Half of a clamp that grips a tube while a cone flares its end. Datum in mm: x from the 3/8 inch hole, y from the split face into this bar, z from mid-height.

- The facing bar is 14 high and ends at x = 83.5. Its half holes, as x/bore/90° seat mouth: −38/12.45/16, −16/10.85/14, 0/9.25/12.2, 15/7.7/10.2, 28/6.1/8.2, 39/4.5/6.2, 57/15.6/19.6. Seats are on top, the first underneath.
- Tubes are about 0.25 over the bores and mustn't slip under 4 kN.
- Two bolts, with ball eyes 11 across, flattened to 8 thick, swing on 4 mm pins along z at x = −53.5 and 76, y = 7.5. Each pulls up to 2.4 kN towards −y. Pins end flush.
- A hooked frame lifts with up to 4.25 kN at y = 11 to 14, 8 to 16 outward from either end hole. Its wall is at y = 15.2.
- Damp vans; 20,000 a year.

The frame's pull lands right where the bolt eyes need slots, so the slot roots decide this bar. I use 42CrMo4, milled from 15 × 14 mm drawn bar, hardened and chromed. The slots are 8.2 mm wide and end in a round root 14.7 mm from each end, which leaves thicker cheeks under the load than a square end would. The stress there is still high and has to be tested.

The pin holes are 4.1 mm, countersunk on both faces so the pins can be riveted flush.

Each half hole has seven or eight saw-tooth ridges at 1 mm pitch, flat side towards the seat, to stop the tube slipping. Beyond 9.5 mm depth the bore is 0.6 mm wider, so the ridges take the squeeze. In the −38 hole this wider part has three more ridges, which clear the tube. From the −16 and 39 holes outward the split face is set back 0.3 mm, so that the ends don't touch first when the bars bow round a tube.

CAD program (FreeCAD, mm):

```python
"""Short bar."""

import FreeCAD as App
import Part
from FreeCAD import Vector

BAR_WIDTH, BAR_HEIGHT, BAR_EDGE = 15, 14, 1
SPLIT_EDGE = 0.3  # the stock's own corner: the flare seats run almost unbroken across the split
HINGE_END = -61
LATCH_END = 83.5
END_CORNER, END_BEVEL = 1.5, 1.2
SLOT_WIDTH = 8.2
PIN_FROM_END = 7.5
FORK_DEPTH = 10.6  # the short bar's slots end here in a cross hole of their own width, which thickens the cheeks where the frame pulls
HINGE_X, LATCH_X, PIN_Y = HINGE_END + PIN_FROM_END, LATCH_END - PIN_FROM_END, BAR_WIDTH / 2
PIN_HOLE = 4.1
PIN_HEAD_D = 4.8
DIES = {
    "1/2": (-38, 12.45, 16, -1),  # flared with the bars turned over, so that the frame twists away from the nut on the bolt at HINGE_X
    "7/16": (-16, 10.85, 14, 1),
    "3/8": (0, 9.25, 12.2, 1),
    "5/16": (15, 7.7, 10.2, 1),
    "1/4": (28, 6.1, 8.2, 1),
    "3/16": (39, 4.5, 6.2, 1),
    "5/8": (57, 15.6, 19.6, 1),
}
GROOVE_PITCH, GROOVE_DEPTH, LAND = 1, 0.8, 0.2  # 45 degree saw teeth
GRIP_LENGTH, BACK_EASE = 9.5, 0.6  # beyond this depth each hole is wider and clears its tube, so that the ridges take the clamping force
BACK_MOUTH = 14.4  # on top, where its tube goes in, the 1/2 inch hole is only chamfered and grooved
SPLIT_RELIEF, RELIEF_FROM = 0.3, (DIES["7/16"][0], DIES["3/16"][0])

X_AXIS, Y_AXIS, Z_AXIS = Vector(1, 0, 0), Vector(0, 1, 0), Vector(0, 0, 1)


def edges_along(shape, axis):
    """The edges of a shape that run parallel to an axis."""
    return [e for e in shape.Edges if abs(e.tangentAt(e.FirstParameter).dot(axis)) > 0.999]


def bores(face):
    """The holes as seen from one face: place, diameter, depth, and the mouth of those that are ridged."""
    for x, bore, mouth, seat in DIES.values():
        if seat == face:
            yield x, bore, GRIP_LENGTH, mouth
        else:
            yield x, bore + BACK_EASE, BAR_HEIGHT - GRIP_LENGTH, BACK_MOUTH if face > 0 else None


def groove_depths(bore, depth, mouth):
    """How deep the flat side of each groove lies. A short plain throat stays under the seat."""
    count = int((depth - LAND - (mouth - bore) / 2) / GROOVE_PITCH)
    return [depth - LAND - k * GROOVE_PITCH for k in reversed(range(count))]


def bore_wall(bore, depth, mouth):
    """A 90 degree seat at z = 0 and the bore under it. Every ridge turns its flat side to the seat, against the cone's thrust."""
    r = bore / 2
    if not mouth:
        return [(r, 0), (r, -depth)]
    teeth = [point for z in groove_depths(bore, depth, mouth) for point in ((r, GROOVE_DEPTH - z), (r + GROOVE_DEPTH, -z), (r, -z))]
    return [(mouth / 2, 0), (r, r - mouth / 2), *teeth, (r, -depth)]


def die_hole(x, top_wall, bottom_wall):
    """A hole through the whole bar, with one wall from the top and one from the bottom."""
    top = BAR_HEIGHT / 2
    upper = [(r, top + z) for r, z in top_wall]
    lower = [(r, -top - z) for r, z in reversed(bottom_wall)]
    outline = [(0, top), *upper, *lower, (0, -top), (0, top)]
    profile = Part.Face(Part.makePolygon([Vector(x, -r, z) for r, z in outline]))  # the seam lies outside the bar
    return Part.makeSolid(profile.revolve(Vector(x, 0, 0), Z_AXIS, 360).Shells[0])


def bar_blank():
    """A bevelled bar on one side of the split, with its seven ridged half holes."""
    length = LATCH_END - HINGE_END
    section = Part.makeBox(length, BAR_WIDTH, BAR_HEIGHT, Vector(HINGE_END, 0, -BAR_HEIGHT / 2))
    section = section.makeFillet(SPLIT_EDGE, [e for e in edges_along(section, X_AXIS) if e.CenterOfMass.y < BAR_WIDTH / 2])
    section = section.makeFillet(BAR_EDGE, [e for e in edges_along(section, X_AXIS) if e.CenterOfMass.y > BAR_WIDTH / 2])

    bar = Part.makeBox(length, 2 * BAR_WIDTH, BAR_HEIGHT, Vector(HINGE_END, -BAR_WIDTH / 2, -BAR_HEIGHT / 2))
    bar = bar.makeChamfer(BAR_WIDTH / 2 + END_CORNER, edges_along(bar, Z_AXIS))
    bar = bar.makeChamfer(END_BEVEL, [e for e in bar.Edges if abs(e.CenterOfMass.z) > BAR_HEIGHT / 4])
    bar = bar.common(section)

    for (x, *top), (_, *bottom) in zip(bores(1), bores(-1)):
        bar = bar.cut(die_hole(x, bore_wall(*top), bore_wall(*bottom)))
    return bar


bar = bar_blank()

for end, inward in ((HINGE_END, 1), (LATCH_END, -1)):
    r = SLOT_WIDTH / 2
    inner, outer = end + inward * FORK_DEPTH, end - inward * FORK_DEPTH
    sides = Part.makePolygon([Vector(inner, 0, r), Vector(outer, 0, r), Vector(outer, 0, -r), Vector(inner, 0, -r)])
    bottom = Part.Arc(Vector(inner, 0, -r), Vector(inner + inward * r, 0, 0), Vector(inner, 0, r)).toShape()
    slot = Part.Face(Part.Wire(sides.Edges + [bottom])).extrude(Y_AXIS * BAR_WIDTH)
    bar = bar.cut(slot)

for start, end in zip(RELIEF_FROM, (HINGE_END, LATCH_END)):
    corner = Vector(min(start, end), -SPLIT_RELIEF, -BAR_HEIGHT / 2)
    bar = bar.cut(Part.makeBox(abs(end - start), 2 * SPLIT_RELIEF, BAR_HEIGHT, corner))

for x in (HINGE_X, LATCH_X):
    bar = bar.cut(Part.makeCylinder(PIN_HOLE / 2, BAR_HEIGHT, Vector(x, PIN_Y, -BAR_HEIGHT / 2)))
    for face in (1, -1):
        head = Part.makeCone(PIN_HEAD_D / 2, 0, PIN_HEAD_D / 2, Vector(x, PIN_Y, face * BAR_HEIGHT / 2), Vector(0, 0, -face))
        bar = bar.cut(head)

result = bar
Part.show(result)
```
